This propeller pushes a 5 kg litter boat at about 0.5 m/s. It is carried directly by an outer-rotor motor in fresh water with weed and fishing line. One is needed a year.

Datum: the motor's axis and the rotor's rear face; aft is positive.
- The rotor is 28 mm in diameter and reaches 22 mm ahead. Its rear face has two M3 threads, 4 mm deep, 8 mm either side of the axis, for M3 x 10 screws.
- The pod is 34 mm in diameter and ends at -20 mm. Its last 4 mm are bored to 31.8 mm.
- A duct with a 62 mm bore, parallel from -4 to +13 mm, surrounds the blades.
- A tail cone, 26 mm across at its front, sits at +12 mm on a central M3 screw.
- The motor turns at up to 5,000 rpm and gives 0.15 N m at its peak. Thrust reaches 22 N.

Twisted blades on a hollow hub, made once, call for printing. Nylon powder gives tough blades, and with the axis upright all three come out alike.

The diameter is 60 mm, 1 mm inside the duct. An even pitch of 42 mm moves 3.5 m/s without slip at 5,000 rpm, ample for a slow boat that needs thrust. The chord grows from about 18 mm at the hub to 25 mm at the tip, while the thickness falls from about 3 to just under 2 mm.

The hub slips over the rotor with a 28.3 mm bore, so the motor sits inside it and the whole stays short. Outside it continues the pod's 34 mm and draws in to 26 mm for the cone. At its front a 30.4 mm lip runs inside the pod's bore with 0.7 mm to spare, a bent path that line and weed don't easily enter.

Two screws through a 6 mm web carry the torque, about 9 N each. A blind hole takes the cone's threaded insert.

The part in CadQuery (millimetres):

```python
"""Propeller. z runs aft along the motor's axis; the rotor's rear face, the brief's datum, lies at z = 52."""

import math
import cadquery as cq

SIDES = (-1, 1)
M3_CLEAR = 3.4
INSERT_HOLE = 4
LONG_INSERT_DEPTH = 7.5
POD_D = 34
POD_END = 32
PRINT_PLAY = 0.3
SHROUD_L = 40
PROP_D = 60
PROP_Y = 56
PROP_PITCH = 42
PROP_BLADES = 3
HUB_END = 64
HUB_END_D = 26
BLADE_ROWS = [(11, 15, 3.2), (17, 19, 2.8), (24, 23, 2.2), (31, 25, 1.8)]  # radius, chord, thickness
HUB_LIP_Y = 29.5
HUB_LIP_D = 30.4
PROP_SCREW_X = 8
PROP_SCREW_SEAT = 6
ROTOR_D = 28
ROTOR_YS = (30, 52)


def propeller_blade():
    """A right-handed blade of even pitch along x, trimmed to the propeller's diameter."""
    sections = []
    for radius, chord, thickness in BLADE_ROWS:
        angle = math.degrees(math.atan2(PROP_PITCH, 2 * math.pi * radius))
        section = cq.Workplane("YZ", origin=(radius, 0, PROP_Y)).ellipse(chord / 2, thickness / 2, angle)
        sections.append(section.val())
    disc = (
        cq.Workplane("XY")
        .cylinder(SHROUD_L, PROP_D / 2)
        .rotate((0, 0, 0), (0, 0, 1), 180)
        .translate((0, 0, PROP_Y))
    )
    return cq.Workplane(obj=cq.Solid.makeLoft(sections)).intersect(disc)


seat = ROTOR_YS[1]
propeller = (
    cq.Workplane("XZ")
    .moveTo(0, HUB_LIP_Y)
    .lineTo(HUB_LIP_D / 2, HUB_LIP_Y)
    .lineTo(HUB_LIP_D / 2, POD_END + 1)
    .lineTo(POD_D / 2, POD_END + 1)
    .lineTo(POD_D / 2, seat - 8)
    .tangentArcPoint((HUB_END_D / 2, HUB_END), relative=False)
    .lineTo(0, HUB_END)
    .close()
    .revolve(360, (0, 0, 0), (0, 1, 0))
)

blade = propeller_blade()
for k in range(PROP_BLADES):
    propeller = propeller.union(blade.rotate((0, 0, 0), (0, 0, 1), 60 + k * 360 / PROP_BLADES))

propeller = propeller.cut(cq.Workplane("XY").circle((ROTOR_D + PRINT_PLAY) / 2).extrude(seat))

propeller = (
    propeller.faces(">Z")
    .workplane(origin=(0, 0, HUB_END))
    .pushPoints([(side * PROP_SCREW_X, 0) for side in SIDES])
    .cboreHole(M3_CLEAR, 2 * 3.1, HUB_END - seat - PROP_SCREW_SEAT)
    .faces(">Z")
    .workplane(origin=(0, 0, HUB_END))
    .hole(INSERT_HOLE, LONG_INSERT_DEPTH)
)

result = propeller
```
